A pair of these holds the camera in the nose of a racing quadcopter, one on each side. Heights are from the deck; distances are ahead of the craft's centre.

- Deck and roof are 2 mm plates held 30 mm apart by screwed posts. Each has a slot for this part, 1.6 x 4.4 mm with round ends, centred 26.2 mm ahead and 14.85 mm to the side. An arm's edge lies right under the end of the deck's slot, so nothing may come through.
- The camera is 28 mm wide and pivots on an M2 screw in each side. It needs two pivot positions: 28.2 ahead and 15.4 up, or 29.1 ahead and 12.1 up.
- Circuit boards end 18 mm ahead, with wires at their corners low down. The front posts begin at 42.5 mm.
- A 20 g camera at 100 g loads each part with 10 N.
- It mustn't rattle. Outdoor use.
- 4,000 a year.

The 1.6 mm slots call for 1.5 mm sheet. The tabs' square corners reach into the slots' round ends, which leaves 0.05 mm of play; that and a little bending let the pivot screws pull the pair onto the camera. Sheet over 1.54 mm would jam, so it is picked by thickness. To stop rattle without screws, the body is 30.1 mm high: when the roof is screwed to its 30 mm posts it springs down on the shoulders. One finishing pass cuts that height.

I mill it from 7075-T6 and have it anodised, since the bare alloy pits outdoors. A tab at each end is 3.2 mm wide and 1.8 mm long, so it stays inside the 2 mm plate and clear of the arm. Round reliefs of 1.2 mm beside the tabs let the shoulders sit flat, and the tab ends are chamfered to find their slots.

The head is narrow and the plate bellies forward round the pivots, stopping 3 mm short of the front posts. Two 2.8 mm holes take the M2 screws, with only 0.6 mm between them. A notch low in the back edge gives the wires room.

CAD program (FreeCAD, mm):

```python
"""Camera plate. One cheek of the camera bay, drawn flat: x counts from the craft's centre and is negative ahead, y is the height
above the deck. The notch in its back leaves room for wires at the circuit boards' front corner."""

import math

import FreeCAD as App
import Part
from FreeCAD import Vector

CHEEK_THICK = 1.5
LEAD_IN = 0.3  # on the ends of the tabs
POST_LONG = 30
CHEEK_PINCH = 0.1  # higher than the standoffs: the top screws spring the top plate down on the cheeks' shoulders
CHEEK_HIGH = POST_LONG + CHEEK_PINCH
CHEEK_BACK = -22
CHEEK_CORNERS = [(CHEEK_BACK, 0, 0.5), (CHEEK_BACK, 3.7, 1), (-27, 6.8, 1.3), (CHEEK_BACK, 9.2, 1.5), (CHEEK_BACK, CHEEK_HIGH, 0.5),
                 (-32, CHEEK_HIGH, 0.5), (-31.4, 20.6, 12), (-42.2, 10.3, 7), (-33.8, 1.6, 1.5), (-33.8, 0, 0.5)]
PIVOTS = [(-28.2, 15.4), (-29.1, 12.1)]
PIVOT_HOLE = 2.8
TAB_Y = -26.2
TAB_WIDE = 3.2  # measured along the slot, its corners stand 0.08 from the round ends
TAB_LONG = 1.8
TAB_RELIEF = 1.2


def rounded(corners):
    """The face inside the corners, each rounded to its radius."""
    points = [Vector(x, y, 0) for x, y, _ in corners]
    arcs = []
    for i, (x, y, radius) in enumerate(corners):
        point = points[i]
        back = (points[i - 1] - point).normalize()
        ahead = (points[(i + 1) % len(points)] - point).normalize()
        half = back.getAngle(ahead) / 2
        reach = radius / math.tan(half)
        middle = point + (back + ahead).normalize() * (radius / math.sin(half) - radius)
        arcs.append((point + back * reach, middle, point + ahead * reach))
    edges = []
    for i, (start, middle, end) in enumerate(arcs):
        edges.append(Part.Arc(start, middle, end).toShape())
        edges.append(Part.LineSegment(end, arcs[(i + 1) % len(arcs)][0]).toShape())
    return Part.Face(Part.Wire(edges))


def tab(root, out):
    """A tab that stands on the height root and points up (out = 1) or down (out = -1), its corners cut by the lead-in."""
    tip = root + out * TAB_LONG
    side = TAB_WIDE / 2
    corners = [(-side, root), (-side, tip - out * LEAD_IN), (-side + LEAD_IN, tip),
               (side - LEAD_IN, tip), (side, tip - out * LEAD_IN), (side, root)]
    points = [Vector(TAB_Y + x, y, 0) for x, y in corners]
    return Part.Face(Part.makePolygon(points + points[:1])).extrude(Vector(0, 0, CHEEK_THICK))


cheek = rounded(CHEEK_CORNERS).extrude(Vector(0, 0, CHEEK_THICK))
reliefs = [Part.makeCylinder(TAB_RELIEF / 2, CHEEK_THICK + 2, Vector(TAB_Y + side * (TAB_WIDE + TAB_RELIEF) / 2, y, -1))
           for side in (-1, 1) for y in (0, CHEEK_HIGH)]
cheek = cheek.cut(reliefs)
cheek = cheek.multiFuse([tab(0, -1), tab(CHEEK_HIGH, 1)]).removeSplitter()

# the long edges at the ends of both tabs
ends = [e for e in cheek.Edges
        if e.BoundBox.XLength > 1
        and (e.CenterOfMass.y < -TAB_LONG + 0.01 or e.CenterOfMass.y > CHEEK_HIGH + TAB_LONG - 0.01)]
cheek = cheek.makeChamfer(LEAD_IN, ends)

cheek = cheek.cut([Part.makeCylinder(PIVOT_HOLE / 2, CHEEK_THICK + 2, Vector(x, y, -1)) for x, y in PIVOTS])

result = cheek
Part.show(result)
```
